Where a robot's camera head turns on its neck, rain must not run in under the neck's plastic cover. The shaft has its own seal. This job is the still gap round it.

Datum is the pan axis and the flat top of the bearing's seal carrier. That face is a ring, from a collar of 72 mm diameter out to 96 mm, with a 1 mm chamfer on its outer edge and three flush screws in it. The collar stands up through a 73 mm hole in the cover, whose flat underside is 6 mm above the face. The cover is 3 mm thick there, and the head's turntable is 2 mm above it. The cover comes in two halves, which slide in horizontally from front and rear; the foam in the joint between them begins 48 mm from the axis.

It sees -20 to +50 °C and hose spray, and the cover comes off for service. One per robot, 300 a year.

The cover is a formed plastic part, so its height will vary by more than a rubber ring could follow. Closed-cell foam follows it. I make the ring 8 mm thick for the 6 mm gap: squeezed by a quarter, it still touches if the cover sits a little high.

The bore is 72 mm, so the collar centres it. The outside is 100 mm. A ring of 96 mm would cover the whole face, but only just meet the foam in the cover's joint. That is not enough: neither foam would press on the other, so a ring cut half a millimetre small would let water in where the two halves come together. At 100 mm the rim stands out 2 mm past the carrier, and presses 2 mm into the joint's foam on each side. Round the 73 mm hole the carrier's flat backs a band 10.5 mm wide under the cover.

It is cut from self-adhesive sheet on a steel-rule die and stuck on the carrier, so that it stays put while the halves slide in over it. That sets its thickness. A ring of 9 mm, squeezed by a third, would stand 3 mm above the cover's underside, and a half can be lifted only 2 mm before it touches the turntable: its square edge would catch the top 1 mm of the foam, and could drag or tear it. At 8 mm, a half held up against the turntable just passes over the ring and is let down on it.

The part in FreeCAD (millimetres).

```python
"""Neck top seal."""

import FreeCAD as App
import Part
from FreeCAD import Vector

COVER_LIFT, JOINT_LAP = 2, 2  # how far a half of the cover lifts, to pass over the free foam; how far the ring presses into the joint's foam
NECK_TOP = 782
COLUMN_TOP = 720
PAN_HOUSING_D = 96
PAN_HOUSING_TOP = 50
PAN_CARRIER_TOP = PAN_HOUSING_TOP + 6
COLLAR = (72, 68, 68.5)


def sleeve(d, bore, z0, z1):
    base = Vector(0, 0, z0)
    return Part.makeCylinder(d / 2, z1 - z0, base).cut(Part.makeCylinder(bore / 2, z1 - z0, base))


seal = sleeve(PAN_HOUSING_D + 2 * JOINT_LAP, COLLAR[0], 0, NECK_TOP - COLUMN_TOP - PAN_CARRIER_TOP + COVER_LIFT)

result = seal
Part.show(result)
```
